The coil ends of a 460 V motor come within 2 mm of the earthed aluminium case, which is too close for air alone. Put insulation round their outside.

The coil ends form a ring of 44.5 mm outer radius. Heights are from the stack's end face: slot liners stand out to height 3, and the coils' crowns are at 25. The case's bore has a radius of 46.1 at the tighter end. Lacing tape 0.4 mm thick must still pass over the outside of your piece without touching the case when the wound stator is slid in.

It goes on from the end, before lacing and varnishing, and sees up to 130 °C. Each motor needs one at both ends, so 6,000 a year.

The coils need a barrier all the way round, so this is a complete hoop, slipped on from the end. It is PET film, die cut as a strip, rolled and joined at a lap.

The inside radius is 44.53 mm, which just clears the coils. At 0.25 mm thick the outside comes to 44.78, and to 45.03 at the lap, where the film lies double. With 0.4 mm of lacing over it, 0.9 mm is left to the case, and 0.7 mm at the lap, enough to slide the stator in without scraping.

The hoop is 24.5 mm wide. It starts at height 3, level with the ends of the slot liners, so the coils are not bare between liner and wrap. It ends at 27.5, which is 2.5 mm above the crowns, so there is no direct way over the edge to the case.

The model, in CadQuery:

```python
"""End turn wrap. z = 0 is its edge nearer the stack, at height 3 above the stack's end face."""

import cadquery as cq

LINER_OVER = 3
TIERS = [(28.8, 36.6), (37.2, 44.5)]  # radii of the end turns
TIER_TO = 25
FILM_T, FILM_PLAY, FILM_TO = 0.25, 0.03, TIER_TO + 2.5

WRAP_R, WRAP_W = TIERS[1][1] + FILM_PLAY, FILM_TO - LINER_OVER

# its ends are lapped and sealed; drawn as a plain ring
wrap = cq.Workplane("XY").circle(WRAP_R + FILM_T).circle(WRAP_R).extrude(WRAP_W)

result = wrap
```
